Base plate of an indoor self-driving shopping cart; 100 yearly. Positions are x/y in mm from the drive axle's midpoint, y rearward.

- Load: 40 kg cart plus 200 N.
- Castors: ±70/±221, M8 on 61.5 x 51.5.
- M8 posts, 11.7 pilots: ±39.25/-195.25, ±100.75/246.75 (shared castor bolts), ±52/-122, ±105/58.
- Keep clear outward from x ±206 (y ±92), ±176 (±56), ±116 (±30), ±86 (±14).
- M4: driver 140 x 60 at 0/-50; pairs 56 apart along y at 115/-115, 160/-115, 0/-150, 0/35; runners -44/76 by 86.6/219.4; singles ±25/-220, ±56/282, ±18/264, ±80/32.
- M4 tail pairs, 22 apart: radius 235 about 0/56, ±24° and ±55° from rear.
- M3: board 112 x 88 at -138/-112.
- Front skirt: M4, 4 radial adjustment, radius 235 about 0/-56, ±60° and ±70°.
- Strap 25 wide: -69/128, 101/128. Grommet 16: 0/243.
- Contact strip grips 5 mm plate, radius 246 about 0/-56.

The contact strip sets the thickness at 5 mm, so I check whether that is strong enough. Take the worst case as a bare plate: 592 N midway between castors 442 mm apart gives 65 N m. The narrowest section, between the cable notches, keeps 168 mm of width beside a 4 mm screw hole, a modulus of 700 mm³, so the stress is 94 MPa. Aluminium 6061-T6 carries that at about a third of the weight of steel.

The plate is a flat oval, 508 x 604 mm, laser cut in one pass. The side openings are stepped as the clearances ask, because one large rectangle would take away the metal around the posts at ±105/58.

M3 and M4 threads are tapped straight into the plate; 5 mm gives M4 seven pitches, so no nuts are needed. Posts locate in 12 mm holes around their 11.7 mm pilots. The front skirt's screws get slots 8.5 mm long, pointing outward, for its adjustment.

The model, in FreeCAD:

```python
"""Chassis."""

import math
import FreeCAD as App
import Part
from FreeCAD import Vector

SIDES = (-1, 1)
CLEAR = {3: 3.4, 4: 4.5, 5: 5.5, 6: 6.6, 8: 9}  # clearance holes


def cos(degrees):
    return math.cos(math.radians(degrees))


def sin(degrees):
    return math.sin(math.radians(degrees))


def around(radius, angle, centre_y):
    """x and y at that angle from straight ahead."""
    return radius * sin(angle), centre_y - radius * cos(angle)


def pairs(*points):
    """Each point on the left and on the right."""
    return [(side * x, *rest) for x, *rest in points for side in SIDES]


def square(dx, dy=None):
    return pairs((dx / 2, -(dy or dx) / 2), (dx / 2, (dy or dx) / 2))


BASE_OVAL = (278, 326, 270)  # half width, half length, radius of the ends
NOSE_Y = BASE_OVAL[2] - BASE_OVAL[1]  # centre of all the arcs of the front
CASTOR_X, CASTOR_Y = 70, 221
CASTORS = pairs((CASTOR_X, -CASTOR_Y), (CASTOR_X, CASTOR_Y))
CASTOR_HX = 61.5
CASTOR_HY = 51.5
CASTOR_BOLTS = [(x + dx, y + dy) for x, y in CASTORS for dx, dy in square(CASTOR_HX, CASTOR_HY)]
CHASSIS_T = 5
CHASSIS_INSET = 24
PILOT_HOLE = 12
ROCKER_Y = -122
NOSE_PILLARS = pairs((CASTOR_X - CASTOR_HX / 2, CASTOR_HY / 2 - CASTOR_Y))  # one bolt of each castor goes into a pillar
REAR_PILLARS = pairs((CASTOR_X + CASTOR_HX / 2, CASTOR_Y + CASTOR_HY / 2))
SHAFT_PILLARS, MID_PILLARS = pairs((52, ROCKER_Y)), pairs((105, 58))
FRONT_PILLARS = NOSE_PILLARS + SHAFT_PILLARS
PILLARS = FRONT_PILLARS + REAR_PILLARS + MID_PILLARS
CASTOR_NUTS = [bolt for bolt in CASTOR_BOLTS if bolt not in PILLARS]
CUT_OUTS = [(206, 92), (176, 56), (116, 30), (86, 14)]  # for tyre, brake, axle clamp and motor cable: from x outward, and half the length
CUT_CORNER = 4
SKIRT_ANGLES, SKIRT_SCREW_R = (-70, -60, 60, 70), 235  # the front skirt is held at its sides, so that its nose can give
TAIL_ANGLES = (-55, -24, 24, 55)
TAIL_PITCH = 22
BLOCK_SLOT = 8.5  # a block slides in or out to meet its shell's wall
CROSS_Y = 32
SPRINGS = pairs((80, CROSS_Y))
HANDLE_SCREWS = pairs((18, 264))
HANDLE_LEAD_AT = (0, 243)
BRACKET_SCREWS = pairs((25, -220))
LOOM_D = 16
BATTERY, BATTERY_AT, BATTERY_PLAY = (170, 150, 75), (16, 153), 0.4
RUNNER = (18, 17)
RUNNER_PITCH = 120
STRAP_Y = 128
STRAP_SLOT = (8, 32)
RUNNER_Y = (BATTERY[1] - RUNNER[0]) / 2 + BATTERY_PLAY
RUNNER_SCREWS = [(BATTERY_AT[0] + x, BATTERY_AT[1] + y) for x, y in square(RUNNER_PITCH, 2 * RUNNER_Y)]
DRIVER_AT = (0, -50)
DRIVER_PITCH = (140, 60)
BOARD_AT = (-138, -112)
BOARD_PITCH = (112, 88)
CONTACTOR_AT, BUSBAR_AT, IMU_AT, SPEAKER_AT = (115, -115), (160, -115), (0, -150), (0, 35)
UNIT_PITCH = 56
SERVICE_SCREWS = pairs((56, 282))
DRIVER_SCREWS = [(DRIVER_AT[0] + x, DRIVER_AT[1] + y) for x, y in square(*DRIVER_PITCH)]
BOARD_SCREWS = [(BOARD_AT[0] + x, BOARD_AT[1] + y) for x, y in square(*BOARD_PITCH)]
UNIT_SCREWS = [(x, y + side * UNIT_PITCH / 2) for x, y in (CONTACTOR_AT, BUSBAR_AT, IMU_AT, SPEAKER_AT) for side in SIDES]
SKIRT_SCREWS = [around(SKIRT_SCREW_R, angle, NOSE_Y) for angle in SKIRT_ANGLES]
TAIL_BLOCK_SCREWS = [(x + along * cos(angle), y - along * sin(angle)) for angle in TAIL_ANGLES for x, y in [around(SKIRT_SCREW_R, 180 - angle, -NOSE_Y)]
                     for along in (-TAIL_PITCH / 2, TAIL_PITCH / 2)]
CHASSIS_THREADS = {3: BOARD_SCREWS, 4: DRIVER_SCREWS + UNIT_SCREWS + BRACKET_SCREWS + SERVICE_SCREWS + HANDLE_SCREWS + RUNNER_SCREWS + TAIL_BLOCK_SCREWS + SPRINGS}


def oval(half_w, half_l, end_r, grow=0.0):
    """Four tangent arcs, long along y, grown by `grow` all round."""
    c = half_l - end_r
    side_r = (half_w**2 + c**2 - end_r**2) / (2 * (half_w - end_r))
    turn, r = math.atan2(c, side_r - half_w), end_r + grow
    x, y = r * math.cos(turn), c + r * math.sin(turn)
    arcs = []
    for s in SIDES:
        arcs.append(Part.Arc(Vector(s * x, -s * y), Vector(s * (half_w + grow), 0), Vector(s * x, s * y)).toShape())
        arcs.append(Part.Arc(Vector(s * x, s * y), Vector(0, s * (half_l + grow)), Vector(-s * x, s * y)).toShape())
    return Part.Face(Part.Wire(arcs))


def holes(d, places):
    return [Part.makeCylinder(d / 2, CHASSIS_T, Vector(x, y, 0)) for x, y in places]


def rounded_box(x, y, length, width, corner):
    """Centred on x and y, with rounded upright edges."""
    box = Part.makeBox(length, width, CHASSIS_T, Vector(x - length / 2, y - width / 2, 0))
    return box.makeFillet(corner, [e for e in box.Edges if e.BoundBox.ZLength > CHASSIS_T / 2])


def slot(x, y, length, width, angle):
    """Round-ended, centred on x and y, with its length at that angle from x."""
    r = width / 2
    h = length / 2 - r
    wire = Part.Wire([
        Part.LineSegment(Vector(-h, -r), Vector(h, -r)).toShape(),
        Part.Arc(Vector(h, -r), Vector(h + r, 0), Vector(h, r)).toShape(),
        Part.LineSegment(Vector(h, r), Vector(-h, r)).toShape(),
        Part.Arc(Vector(-h, r), Vector(-h - r, 0), Vector(-h, -r)).toShape(),
    ])
    solid = Part.Face(wire).extrude(Vector(0, 0, CHASSIS_T))
    solid.Placement = App.Placement(Vector(x, y, 0), App.Rotation(Vector(0, 0, 1), angle))
    return solid


plate = oval(*BASE_OVAL, -CHASSIS_INSET).extrude(Vector(0, 0, CHASSIS_T))

for x, half in CUT_OUTS:
    plate = plate.cut([rounded_box(cx, cy, 200, 2 * half, CUT_CORNER) for cx, cy in pairs((x + 100, 0))])

cutters = []
for d, places in ((PILOT_HOLE, PILLARS), (CLEAR[8], CASTOR_NUTS), (LOOM_D, [HANDLE_LEAD_AT]), *CHASSIS_THREADS.items()):
    cutters += holes(d, places)
for (x, y), angle in zip(SKIRT_SCREWS, SKIRT_ANGLES):
    cutters.append(slot(x, y, BLOCK_SLOT, CLEAR[4], angle + 90))
for side in SIDES:
    cutters.append(rounded_box(BATTERY_AT[0] + side * BATTERY[0] / 2, STRAP_Y, *STRAP_SLOT, 3))

result = plate.cut(cutters).removeSplitter()
Part.show(result)
```
